A forked head on a welding positioner has two hollow arms, and this part is the outer wall of each, twenty a year. Top and bottom plates lie 128 mm apart; from the head plate's face and the fork's middle, their outer edge runs through (140, 0), (140, 24), (305, 99) and (305, 281) mm, where the arm meets a pad 70 mm wide centred at 275. The worse arm carries 700 N at 365 mm from the head plate and 560 N m of drive torque in the same vertical plane. On the left arm, two cable clips with M5 screws sit on the outside, 120 and 215 mm out and 19 mm above mid-height.

Here one wall must follow a cranked edge from head plate to pad. I bend it from a single laser-cut strip of 4 mm S235, 128 mm high, with two bends of 6 mm inside radius. That avoids two upright weld seams where the arm changes direction.

The wall's middle line stands 10 mm inside the plates' edge, which leaves a ledge for a fillet weld outside. With the inner web and two 6 mm plates it closes a box. The worst moment is 560 + 0.7 x 365 = 816 N m, and the 60 mm wide arm carries it at about 12 MPa.

Two M5 threads for the clips are cut straight into the sheet, 19 mm off mid-height. The strip is otherwise symmetrical, so the same part turned over serves the other arm, where the threads stay empty.

The part in FreeCAD (millimetres):

```python
"""Outer web, drawn as it stands on the right arm: y = 0 is the head plate's face, the arm runs toward -y, and z = 0 is mid-height.
For the left arm it is turned over, which brings the threads from 19 below mid-height to 19 above."""

import FreeCAD as App
import Part
from FreeCAD import Vector

SKIM = 1  # milled off a plate's seat after welding
CLIP_REACH = 8
CLIP_T = 1.5
RAIL_SEAT_Y = 76
GUIDE_H = 40
AXIS_Y = -385
SADDLE_BACK, SADDLE_PLATE_T = RAIL_SEAT_Y - GUIDE_H, 15 - 2 * SKIM
SADDLE_FRONT = SADDLE_BACK - SADDLE_PLATE_T
SPACER_T = 32
HEAD_T = 12 - SKIM
HEAD_FRONT = SADDLE_FRONT - SPACER_T - HEAD_T
YOKE_H, YOKE_T, WEB_T, WEB_R, WEB_INSET = 140, 6, 4, 6, 10
YOKE_ROOT = 140
ARM_OUTER = 305
ARM_CLIP_D, ARM_CLIP_Y = 22, (-120, -215)  # cable clips on the left arm: diameter of the bundle, and y of the screws
BLOCK_W = 90
BLOCK_FOOT_T = 20
BLOCK_SEAT = BLOCK_W / 2 + BLOCK_FOOT_T
ARM_PAD_T = 20 - SKIM
ARM_L = HEAD_FRONT - AXIS_Y - BLOCK_SEAT - ARM_PAD_T


def strip(middle, t, r):
    """Section of bent sheet, along the corners of its middle line."""
    points = [Vector(*p) for p in middle]
    ways = [(b - a).normalize() for a, b in zip(points, points[1:])]
    normals = [Vector(-w.y, w.x, 0) for w in ways]
    sides, starts, ends = [], [], []
    for side in (-1, 1):
        edges = []
        last = points[0] + normals[0] * (side * t / 2)
        starts.append(last)
        for point, a, b in zip(points[1:-1], normals, normals[1:]):
            turn = 1 if a.cross(b).z > 0 else -1  # 1 where the sheet bends to the left
            centre = point + (a + b) * (turn * (r + t / 2) / (1 + a.dot(b)))
            reach = side * t / 2 - turn * (r + t / 2)
            first, halfway, second = [centre + n * reach for n in (a, (a + b).normalize(), b)]
            edges.append(Part.LineSegment(last, first).toShape())
            edges.append(Part.Arc(first, halfway, second).toShape())
            last = second
        end = points[-1] + normals[-1] * (side * t / 2)
        edges.append(Part.LineSegment(last, end).toShape())
        ends.append(end)
        sides.append(edges)
    right, left = sides
    start_edge = Part.LineSegment(starts[1], starts[0]).toShape()
    end_edge = Part.LineSegment(ends[0], ends[1]).toShape()
    return Part.Face(Part.Wire(right + [end_edge] + left[::-1] + [start_edge]))


def clip_eye(d):
    """The middle of the bundle in a P-clip, from its screw's seat."""
    return d / 2 + CLIP_REACH, 0, d / 2 + CLIP_T


WEB_H = YOKE_H - 2 * YOKE_T
ARM_WEB_X = ARM_OUTER - WEB_INSET + WEB_T / 2

root, arm = YOKE_ROOT - WEB_INSET, ARM_OUTER - WEB_INSET
section = strip([(root, 0), (root, -30), (arm, -105), (arm, -ARM_L)], WEB_T, WEB_R)
section.translate(Vector(0, 0, -WEB_H / 2))
web = section.extrude(Vector(0, 0, WEB_H))
for y in ARM_CLIP_Y:
    seat = Vector(ARM_WEB_X, y, -clip_eye(ARM_CLIP_D)[0])
    web = web.cut(Part.makeCylinder(5 / 2, WEB_T, seat, Vector(-1, 0, 0)))

result = web
Part.show(result)
```
